Inside each flooded thruster of an underwater vehicle, one part must hold the motor's stator and both shaft bearings and fix them in the housing. Heights z run along the shaft toward the propeller. The housing has a 35.4 mm recess, with three bosses ending at z -29.5 and pilot holes for 2.2 mm screws on a 29 mm circle. The stator has a 9 mm bore, is 12 mm long from z -21 and is bonded on; magnets turn round it with a gap of 0.4 mm. Two plastic bushes, 7.08 mm in diameter and 6 mm long, are pressed in, their 8.6 mm flanges seated at z -5.5 and -38. Loads are 0.1 N m and 14 N along the shaft, either way, in pool and sea water. At four to a vehicle, 400 are needed a year.

With a magnet gap of only 0.4 mm, the stator seat and the bearings must share one axis. A turned part gives that: seat, flange and reamed bore are cut in one chucking. Aluminium 6061 machines fast and is anodised against the water.

A 7 mm bore runs straight through, so both bushes line up and are held by 0.08 mm of interference. The stator's seat is 8.96 mm, which leaves a thin film for the adhesive and a wall of 0.98 mm; a shoulder of 11 mm at z -21 sets its height. The lower boss is 11 mm as well and ends at z -38.

The flange, 35 mm across and 2.5 mm thick, drops into the recess and has three 2.4 mm holes. The torque puts only 0.1 / (3 x 0.0145) = 2.3 N on each screw.

CAD program (OpenSCAD, mm):

```openscad
// Stator carrier.

$fn = 96;

EDGE = 0.4;
STRUTS = 3;
FLANGE_D = 35;
FLANGE_Z = -29.5;
FLANGE_T = 2.5;
MOTOR_SCREW_CIRCLE = 29;
MOTOR_SCREW_HOLE = 2.4;
CARRIER_LOW_Z = -38;
CARRIER_LOW_D = 11;
CARRIER_STEP_D = 11;
CARRIER_TUBE_D = 8.96;
CARRIER_TOP_Z = -5.5;
BUSH_SEAT = 7;
STATOR_Z = -21;
eps = 0.01;

// A point on a circle, measured from the top.
function clock(circle, turns) =
    [circle / 2 * sin(360 * turns), circle / 2 * cos(360 * turns)];

MOTOR_SCREW_POINTS = [for (k = [0 : STRUTS - 1]) clock(MOTOR_SCREW_CIRCLE, k / STRUTS)];

// A round piece, from the (radius, z) corners of its half section.
module turned(points) {
    rotate_extrude() polygon(points);
}

function carrier_outline() =
    let (low = CARRIER_LOW_D / 2, step = CARRIER_STEP_D / 2, tube = CARRIER_TUBE_D / 2, top = FLANGE_Z + FLANGE_T)
    [
        [tube - EDGE, CARRIER_TOP_Z],
        [tube, CARRIER_TOP_Z - EDGE],
        [tube, STATOR_Z],
        [step, STATOR_Z],
        [step, top],
        [FLANGE_D / 2, top],
        [FLANGE_D / 2, FLANGE_Z + EDGE],
        [FLANGE_D / 2 - EDGE, FLANGE_Z],
        [low, FLANGE_Z],
        [low, CARRIER_LOW_Z + EDGE],
        [low - EDGE, CARRIER_LOW_Z]
    ];

module carrier() {
    difference() {
        turned(concat(carrier_outline(), [[BUSH_SEAT / 2, CARRIER_LOW_Z], [BUSH_SEAT / 2, CARRIER_TOP_Z]]));
        for (p = MOTOR_SCREW_POINTS)
            translate([p[0], p[1], FLANGE_Z - eps])
                cylinder(d = MOTOR_SCREW_HOLE, h = FLANGE_T + 2 * eps);
    }
}

carrier();
```
